- Roof of a cleaning robot's central unit; it carries a swivelling hose boom and a water filter.
- Datum: the swivel's axis, and the plane on which the supports' level heads lie. x points ahead.
- Swivel: 20 mm stud at the datum, clamped by a nut.
- Rear support: M5 at x 24, y ±118. Rubber buffers on the box lid: M5 at x 295, y ±118. Filter bracket: M5 at x -33 and -3, y 82.
- Two end legs have heads that slope outward and down by 15 degrees. The front one passes 16 mm below the datum at x 374, the rear one 23 mm below at x -135. Each takes two M6 at y ±15.
- Four M4 threads near the outer corners, at x 385, y ±80 and x -145, y ±88, hold only short button screws.
- The boom can pull down with 50 N at 1.06 m, in any direction.
- Outdoors; 100 a year.

The boom brings 50 × 1.06 = 53 N m into one small hole. Across the tail, 206 mm wide less the hole, a 6 mm plate has a modulus of 1,114 mm³. If one side took everything it would bear 48 MPa on average over that width, and more beside the nut. At 3 mm the average alone becomes 190 MPa, close to the yield of 5052-H32.

Nose and tail fold down by 15 degrees to lie flat on the end legs, so supports hold the plate on both sides of the swivel. The M6 screws there are countersunk.

Ahead of the rear support the load is small. There the plate shrinks to two crossing bars, each 34 mm wide, that run to the nose. A laser cuts this outline as easily as a rectangle, and 5052 folds without cracking. Black powder coating finishes it.

CAD program (build123d, mm):

```python
"""Top plate. The swivel's axis is at x = -100, and the level underside, which lies on the supports, at z = 0."""

from functools import cache
from build123d import *

TOP_T = 6
TOP_TAIL = [(-163, 0, 194, 206, 22), (-66, 0, 44, 262, 8)]  # x, y, length, width, corner radius
TOP_CROSS_X, TOP_CROSS_BAR, TOP_CROSS_ANGLE = 68, (336, 34), 39
TOP_NOSE_X, TOP_NOSE_W, TOP_NOSE_R = (182, 305), 262, 90
TOP_DROOP, TOP_BEND_R, TOP_BLEND_R = 15, 9, 3  # nose and tail are folded down
TOP_FOLD_X, TOP_END_SCREW_X, TOP_END_SCREW_Y = {1: 212, -1: -148}, {1: 274, -1: -236}, 15  # 1 is the nose and -1 the tail; as they lie before folding
TOP_CORNER_SCREW = {1: (284, 80), -1: (-244, 88)}
REAR_SUPPORT_X = -57
REAR_SCREW_X = -76
REAR_HEAD_Y = 118
TOP_SCREWS = [(REAR_SCREW_X, s * REAR_HEAD_Y) for s in (-1, 1)]
BUFFERS = [(195, s * REAR_HEAD_Y) for s in (-1, 1)]  # between top plate and lid
FILTER_X = -118
FILTER_SCREWS = (-15, 15)
BRACKET_SCREW_Y = 82
SWIVEL_X = -100
SWIVEL_SPINDLE = [(20, 14), (17.7, 17), (50, 22), (28.5, 23), (25.01, 30), (24.9, 52), (24.9, 56, 20.01), (20.01, 96.5)]  # the swivel's spindle from below up; its M20 x 1.5 end passes through the plate
X = Vector(1, 0, 0)
Y = Vector(0, 1, 0)
UP, DOWN = (Align.CENTER, Align.CENTER, Align.MIN), (Align.CENTER, Align.CENTER, Align.MAX)
CUT = Mode.SUBTRACT
CLEAR = {3: 3.4, 4: 4.5, 5: 5.5, 6: 6.6, 8: 9, 10: 11}


def polygon(points, plane=Plane.XY, radius=0):
    with BuildSketch(plane) as sketch:
        with BuildLine():
            Polyline(*points, close=True)
        make_face()
        if radius:
            fillet(sketch.vertices(), radius)
    return sketch.sketch


def rod(d, z0, z1, mode=Mode.ADD):
    with Locations((0, 0, z0)):
        Cylinder(d / 2, z1 - z0, align=UP, mode=mode)


def countersunk(d, depth):
    """A clearance hole for an ISO 10642 screw."""
    Cylinder(CLEAR[d] / 2, depth, align=DOWN, mode=CUT)
    Cone(d / 2, 1.12 * d, 0.62 * d, align=DOWN, mode=CUT)


def holes(d, points):
    with Locations(*points):
        Circle(d / 2, mode=CUT)


def rounded(rectangles, mode=Mode.ADD):
    for x, y, *size in rectangles:
        with Locations((x, y)):
            RectangleRounded(*size, mode=mode)


def top_fold(end):
    """Turns the top plate's nose or tail down about its fold."""
    axis = Pos(TOP_FOLD_X[end], 0, -TOP_BEND_R)
    return axis * Rot(0, end * TOP_DROOP, 0) * axis.inverse()


def on_top(end, x, y):
    """A pair of places on the upper face of the nose or the tail."""
    return [top_fold(end) * Pos(x, s * y, TOP_T) for s in (-1, 1)]


TOP_END_SCREWS = {end: on_top(end, x, TOP_END_SCREW_Y) for end, x in TOP_END_SCREW_X.items()}
TOP_CORNER_SCREWS = [spot for end, p in TOP_CORNER_SCREW.items() for spot in on_top(end, *p)]


def top_blank():
    back, tip = TOP_NOSE_X
    with BuildPart() as part:
        with BuildSketch() as face:
            with Locations((back, 0)):
                Rectangle(tip - back, TOP_NOSE_W, align=(Align.MIN, Align.CENTER))
            fillet(face.vertices().group_by(Axis.X)[-1], TOP_NOSE_R)
            rounded(TOP_TAIL)
            with Locations((TOP_CROSS_X, 0)):
                Rectangle(*TOP_CROSS_BAR, rotation=TOP_CROSS_ANGLE)
                Rectangle(*TOP_CROSS_BAR, rotation=-TOP_CROSS_ANGLE)
            fillet(face.vertices().filter_by(lambda root: REAR_SUPPORT_X < root.X < back + 1 and abs(root.Y) < REAR_HEAD_Y), TOP_BLEND_R)
            holes(CLEAR[5], [*TOP_SCREWS, *BUFFERS, *[(FILTER_X + x, BRACKET_SCREW_Y) for x in FILTER_SCREWS]])
            holes(SWIVEL_SPINDLE[0][0] + 0.3, [(SWIVEL_X, 0)])
        extrude(amount=TOP_T)
    return part.part


@cache
def make_top_plate():
    blank = top_blank()
    with BuildPart() as part:
        add(blank)
        for end, half in ((1, TOP_NOSE_W / 2), (-1, TOP_TAIL[0][3] / 2)):
            x = TOP_FOLD_X[end]
            fold = Plane((x, 0, 0), z_dir=end * X)
            split(bisect_by=fold, keep=Keep.BOTTOM)
            revolve(polygon([(-half, 0), (half, 0), (half, TOP_T), (-half, TOP_T)], Plane.YZ.offset(x)), Axis((x, 0, -TOP_BEND_R), end * Y), TOP_DROOP)
            add(top_fold(end) * blank.split(fold, Keep.TOP))
            with Locations(*TOP_END_SCREWS[end]):
                countersunk(6, TOP_T + 1)
        with Locations(*TOP_CORNER_SCREWS):
            rod(4, -TOP_T - 1, 1, CUT)  # M4
    return part.part


result = make_top_plate()
```
